- Carries either a windmill's gearbox or a freely turning arm above a toy's stand.
- Datum: the stand's top face, 23.5 mm above the table.
- Below: a socket for a round 5.2 mm foot, 7.9 mm deep.
- Above, windmill: a 2.5 mm socket in the gearbox's flat underside. A 1.2 mm shaft crosses over it, its axis 7.4 mm above that face. The rotor's radius is 88 mm.
- Above, arm: a hollow cone, 1.8 mm deep, its sides 50° from the axis, with a bottom radius of 0.8 mm. The arm weighs 35 g loaded and must be free to hang 30° off level.
- Pushed together by hand with up to 26 N.
- Limits: windmill 270 mm tall from the table; piece 155 mm long.
- Children handle it, so no sharp point.
- Yearly need: 200,000.

One top end has to serve both models. A 2.5 mm peg, 3.5 mm long, grips the gearbox, and a 2.8 mm point above it carries the arm. In the gearbox the point ends 7.4 − 6.3 = 1.1 mm under the shaft's axis, 0.5 mm clear of the shaft. Its sides lean 16°, so the 50° cone can tilt about 34°. The tip is rounded to 0.55 mm: small enough for low friction, blunt enough for a child.

The spindle is 120 mm long. The blades pass 39 mm above the stand and reach 239 mm from the table. With foot and point the piece measures 133.8 mm.

It is an ABS moulding that lies in the parting plane. Solid, its 10 mm middle would sink and cool slowly, so four pockets from behind leave walls of about 2 mm at the back and sides, with cross webs between them. Toward the pockets' mouths the walls thin out and would end in bare edges, of about 54° at the middle. Children handle the piece, so these edges are rounded to 0.3 mm. A 9 mm collar seats it on the stand.

The part in CadQuery (millimetres):

```python
"""Mast: cored from behind in four pockets."""

import cadquery as cq

DRAFT = 1.0
PEG = 2.5  # diameter of the peg at the top
PEG_LENGTH = 3.5
MAST_LENGTH = 120.0
MAST_FOOT, MAST_COLLAR = (5.2, 7.5), (9.0, 1.5)
MAST_WAIST = (6.6, 10.0, 6.0)  # across at the foot, the middle and the top
MAST_POINT, MAST_POINT_R = 2.8, 0.6  # rounded, so that it doesn't prick
MAST_POCKETS = [(2.2, 30), (31.3, 59.3), (60.6, 88.6), (89.9, 118.4)]
MAST_LIP_R = 0.3  # on the thin edges along the pockets' mouths, so that they aren't sharp


def turned(profile):
    """A round feature on an upright axis, from its (radius, z) corners."""
    return (
        cq.Workplane("XZ")
        .polyline([(0, profile[0][1]), *profile, (0, profile[-1][1])])
        .close()
        .revolve(360, (0, 0), (0, 1))
    )


MAST_TIP = MAST_LENGTH + PEG_LENGTH + MAST_POINT


def mast_spindle(inset=0.0):
    foot, middle, top = (d / 2 - inset for d in MAST_WAIST)
    return (
        cq.Workplane("XZ")
        .lineTo(foot, 0)
        .threePointArc((middle, MAST_LENGTH / 2), (top, MAST_LENGTH))
        .lineTo(0, MAST_LENGTH)
        .close()
        .revolve(360, (0, 0), (0, 1))
    )


foot_peg = turned([(MAST_FOOT[0] / 2, 0), (MAST_FOOT[0] / 2, -MAST_FOOT[1] + 0.5), (MAST_FOOT[0] / 2 - 0.5, -MAST_FOOT[1])])
collar = turned([(MAST_COLLAR[0] / 2, 0), (MAST_COLLAR[0] / 2, MAST_COLLAR[1] - 0.5), (MAST_COLLAR[0] / 2 - 0.6, MAST_COLLAR[1])])

tip_profile = (
    cq.Sketch()
    .polygon([
        (0, MAST_LENGTH),
        (PEG / 2, MAST_LENGTH),
        (PEG / 2, MAST_LENGTH + PEG_LENGTH),
        (MAST_POINT_R - 0.15, MAST_TIP),
        (0, MAST_TIP),
        (0, MAST_LENGTH),
    ])
    .vertices(">Y and (not <X)")
    .fillet(MAST_POINT_R - 0.05)
    .reset()
)
tip = cq.Workplane("XZ").placeSketch(tip_profile).revolve(360, (0, 0), (0, 1))

foot, middle, top = (d / 2 - 2.03 for d in MAST_WAIST)
mouth = (
    cq.Workplane("YZ")
    .moveTo(foot, 0)
    .threePointArc((middle, MAST_LENGTH / 2), (top, MAST_LENGTH))
    .lineTo(-top, MAST_LENGTH)
    .threePointArc((-middle, MAST_LENGTH / 2), (-foot, 0))
    .close()
    .extrude(6, taper=-DRAFT)
)

pockets = cq.Workplane("YZ").workplane(offset=-6)
for low, high in MAST_POCKETS:
    pockets = pockets.moveTo(0, (low + high) / 2).rect(12, high - low)
pockets = pockets.extrude(13, taper=-DRAFT / 2)

core = mast_spindle(2.05).union(mouth).intersect(pockets)

mast = mast_spindle().union(foot_peg).union(collar).union(tip).cut(core)

result = (
    mast.edges()
    .filter(lambda e: e.Length() > 10 and e.Center().x > 1 and abs(e.Center().y) > 1)
    .fillet(MAST_LIP_R)
)
```
